An electrician opens this cover to reach the terminals of a wall-hung resistor. It should hang by itself while the screws are out.

Heights are measured down from the underside of the cage floor above it.
- Box front: 110 mm wide, 150 mm high, flat.
- Cage floor: 1.5 mm thick, with two slots 15 mm wide and 2.1 mm deep, ±22 mm from centre, in line with the cover.
- Two M4 threads in the box, ±46 mm from centre, 121 mm down.
- It must need a tool to open and leave no gap that passes a 12.5 mm ball.
- A triangular label, 27 mm a side, goes on its face.
- 1,500 a year.

Everything can lie in one plane, so the cover is a flat laser-cut plate of 1.5 mm galvanised steel, 110 × 149 mm. It stops 1 mm below the cage floor.

Two tongues rise from its top edge. Each head is 14 mm wide and passes the 15 mm slot. Its neck is 10 mm wide, so once pushed up, the cover slides 4 mm to the right and the hooks lie over the floor. They sit 0.2 mm above the sheet, so the cover hardly drops. The tips are chamfered 3 mm to find the slots.

Two 4.5 mm holes take the M4 screws near the bottom. With these in, the cover cannot slide back, so two screws are enough.

CAD program (build123d, mm):

```python
"""Box cover. Heights run up from its lower edge, z = 0; the underside of the cage floor is at z = 150."""

from build123d import *

SHEET = 1.5
BOX_W = 110
BOX_H = 150
BOX_FRONT = -105
COVER_H, COVER_SCREWS = BOX_H - 1, [(-46, 29), (46, 29)]
TONGUES = [(x, BOX_FRONT - SHEET / 2) for x in (-22, 22)]  # pushed up and aside, they hook over the cage floor
TONGUE_W, TONGUE_H, TONGUE_TIP, HOOK, HOOK_Z = 14, 9, 3, 4, SHEET + 0.2
CLEAR = {3: 3.4, 4: 4.5, 5: 5.5, 6: 6.6}


def tongue():
    """Corners of a hooked tongue, about the middle of its slot."""
    back, neck, nose, shoulder = HOOK - TONGUE_W / 2, TONGUE_W / 2, TONGUE_W / 2 + HOOK, TONGUE_H - TONGUE_TIP
    return [(back, -TONGUE_H), (neck, -TONGUE_H), (neck, HOOK_Z), (nose, HOOK_Z), (nose, shoulder),
            (nose - TONGUE_TIP, TONGUE_H), (back + TONGUE_TIP, TONGUE_H), (back, shoulder)]


with BuildPart() as cover:
    with BuildSketch(Plane.XZ):
        Rectangle(BOX_W, COVER_H, align=(Align.CENTER, Align.MIN))
        with Locations([(x, BOX_H) for x, _ in TONGUES]):
            Polygon(tongue(), align=None)
        with Locations(COVER_SCREWS):
            Circle(CLEAR[4] / 2, mode=Mode.SUBTRACT)
    extrude(amount=SHEET)

result = cover.part
```
